This is the knob on a pipette's plunger. Down, it must idle; pulled up 2 mm, it turns the volume shaft. It must stay at either height and change over with about 2 N.

Zero is the collar at the post's foot. The post is 6.34 mm thick to 8 mm high, then 5.6 mm. An O-ring on it, 6.4 mm outside, sits at 12.4 mm. A ten-tooth wheel starts at 20.2 mm: 4.2 mm root and 5.1 mm tip radius, teeth 24° wide at the root and 10° at the tip. Below 14.4 mm the knob enters a 10.7 mm hole.

On top go a colour ring (bore 17.8 mm, from 20.4 to 24.7 mm, four inward keys 1.2 mm wide reaching 8.1 mm radius, at 45° to the barbs) and a cap with a 15.16 mm skirt down to 21.7 mm. Its two opposite barbs, 5.5 mm wide, reach 8 mm radius and catch at 22.9 mm.

Torque 25 N·mm; 20,000 yearly.

Acetal slides well on the post and is springy enough for snaps, so sleeve, clutch and grip can be one moulding.

The stem is at most 9.3 mm thick where it enters the 10.7 mm hole, then flares to a 20.2 mm brim for the fingers. Its bore clears the O-ring except at one ridge of 6.1 mm diameter. With the knob down the ridge lies about 1 mm below the ring, with it up 1 mm above, so it has to squeeze past by 0.15 mm a side. That keeps both heights without a separate spring.

The clutch pocket has ten spaces, 0.25 mm larger in radius than the wheel and 1.6 mm deep, with a flared mouth. Knob down, the mouth is 0.4 mm clear of the teeth.

Above it a 15.2 mm cup takes the cap's skirt. Two windows, 6.8 mm wide, catch the barbs and are formed by slides. Four 1.4 mm keyways stop the colour ring from slipping under the fingers.

The part in FreeCAD (millimetres):

```python
"""Knob. Zero is its own foot, which is 0.4 mm above the post's collar when the knob is down, and 2.4 mm when it is up."""

import math
import FreeCAD as App
import Part
from FreeCAD import Vector

LOCK_LIFT = 2
KNOB_Z, BUTTON_Z, CAP_Z, BUTTON_R = 108.5, 128.5, 132.8, 10.6
CLUTCH_Z = 128.3
SNAP_Z = 120.5
POCKET_H = 1.6
LEAD_IN = 0.4
RIDGE_R = 3.05
CUP_R = 7.6
CAP_WINDOW = (6.8, -3.2, -1.65)
DIGITS = 10
AXIS = Vector(0, 0, 1)


def polar(r, angle):
    return r * math.cos(math.radians(angle)), r * math.sin(math.radians(angle))


def turned(*points):
    """Revolves (radius, z) corners about Z."""
    corners = [Vector(r, 0, z) for r, z in points]
    section = Part.Face(Part.makePolygon(corners + corners[:1]))
    return section.revolve(Vector(0, 0, 0), AXIS, 360)


def slab(x0, x1, width, z0, z1):
    return Part.makeBox(abs(x1 - x0), width, z1 - z0, Vector(min(x0, x1), -width / 2, z0))


def clutch_teeth(gap, *rows):
    """Ten teeth through rows of height, half angle at the root and half angle at the tip."""
    sections = []
    for z, root, tip in rows:
        tooth = (4.2, -root), (5.1, -tip), (5.1, tip), (4.2, root)
        points = [Vector(*polar(r + gap, 360 * i / DIGITS + angle), z) for i in range(DIGITS) for r, angle in tooth]
        sections.append(Part.makePolygon(points + points[:1]))
    return Part.makeLoft(sections, True, True)


brim, top, floor, ridge = BUTTON_Z - KNOB_Z, CAP_Z - KNOB_Z, CLUTCH_Z - LOCK_LIFT - KNOB_Z, SNAP_Z - LOCK_LIFT / 2 - KNOB_Z

# Fillet of 0.8 between the stem and the underside
foot, corner, under, rim = Vector(4.45, 0, 0), Vector(4.62, 0, 16.3), Vector(6, 0, 16.5), Vector(10.1, 0, brim)
down = (foot - corner).normalize()
out = (under - corner).normalize()
half = down.getAngle(out) / 2
bisector = (down + out).normalize()
fillet_start = corner + down * (0.8 / math.tan(half))
fillet_mid = corner + bisector * (0.8 / math.sin(half) - 0.8)
fillet_end = corner + out * (0.8 / math.tan(half))

# Underside bulges outward with a radius of 5.5
chord = rim - under
sagitta = 5.5 - math.sqrt(5.5**2 - (chord.Length / 2) ** 2)
bulge = (under + rim) * 0.5 + Vector(0, 1, 0).cross(chord).normalize() * sagitta

outline = Part.makePolygon([rim, Vector(8.85, 0, brim), Vector(8.8, 0, top - 0.2), Vector(0, 0, top - 0.2),
                            Vector(0, 0, 0), foot, fillet_start])
section = Part.Wire(outline.Edges + [
    Part.Arc(fillet_start, fillet_mid, fillet_end).toShape(),
    Part.LineSegment(fillet_end, under).toShape(),
    Part.Arc(under, bulge, rim).toShape(),
])
knob = Part.Face(section).revolve(Vector(0, 0, 0), AXIS, 360)

# Bore that clears the lock's O-ring but for one ridge, windows for the cap's barbs, clutch pocket and keyways
mouth = floor + POCKET_H
knob = knob.cut(turned((0, 0), (3.36, 0), (3.25, ridge - 0.9), (RIDGE_R, ridge), (3.25, ridge + 0.9), (3.33, mouth),
                       (CUP_R, mouth), (CUP_R + 0.05, top), (0, top)))
knob = knob.cut(slab(-BUTTON_R, BUTTON_R, CAP_WINDOW[0], top + CAP_WINDOW[1], top + CAP_WINDOW[2]))
knob = knob.cut(clutch_teeth(0.25, (floor, 12, 5), (mouth - LEAD_IN, 12, 5), (mouth, 16, 14)))
for i in range(4):
    keyway = Part.makeBox(2, 1.4, top, Vector(8.2 - 1, -0.7, brim))
    keyway.rotate(Vector(0, 0, 0), AXIS, 45 + 90 * i)
    knob = knob.cut(keyway)

result = knob.removeSplitter()
Part.show(result)
```
